Inside a welded enclosure of 2 mm steel sheet, an 8 mm bundle of cables and an air hose lies along a tilt axis and twists up to 121° each way. One end turns with a spindle. The other must be held still, and that is this part's job.

The bundle's centre line meets the enclosure's vertical end wall at a right angle; call that point on the wall's inner face the origin. Hold the bundle 30 mm from the wall, centred on the axis, with an ordinary cable tie up to 5 mm wide. The turning end is about 240 mm further on, and the bundle must be free from the tie to there. Allow for a 50 N tug in any direction during service. The enclosure is powder coated after welding. Quantity: 300 a year.

The tie needs something narrow to grip, close beside the axis and fixed to the wall. A flat tongue of 3 mm DC01 sheet does this without a bend. It is laser-cut, welded to the wall by its end and coated with the enclosure.

The tongue is 38 mm long and 16 mm wide. Its face lies 4.5 mm from the axis, so the 8 mm bundle rests beside it with its centre within 0.5 mm of the axis. Two half-round notches of 3.5 mm radius, 30 mm from the wall, keep the tie from sliding and leave a neck 9 mm wide. The tongue ends 8 mm past the tie, so nearly all the free length can twist.

A 50 N tug across the flat bends the root with 50 × 30 = 1,500 Nmm. On a 16 × 3 mm section that is 63 MPa, well within mild steel.

The model, in CadQuery:

```python
"""Cable stay.

The origin is on the wall's inner face, 4.5 mm to the side of the bundle's axis.
x runs along the axis, away from the wall; z points away from the bundle.
BOX_END (the wall's outer face) and STAY_X (the tie) are measured from the machine's middle.
"""

import cadquery as cq

BOX_T = 2
LID_T = 3
BOX_END = -550
STAY_X = -518

result = (
    cq.Workplane("XY")
    .box(STAY_X + 8 - BOX_END - BOX_T, 16, LID_T, centered=(False, True, False))
    .pushPoints([(STAY_X - BOX_END - BOX_T, y) for y in (-8, 8)])
    .circle(3.5)
    .cutBlind(LID_T)
)
```
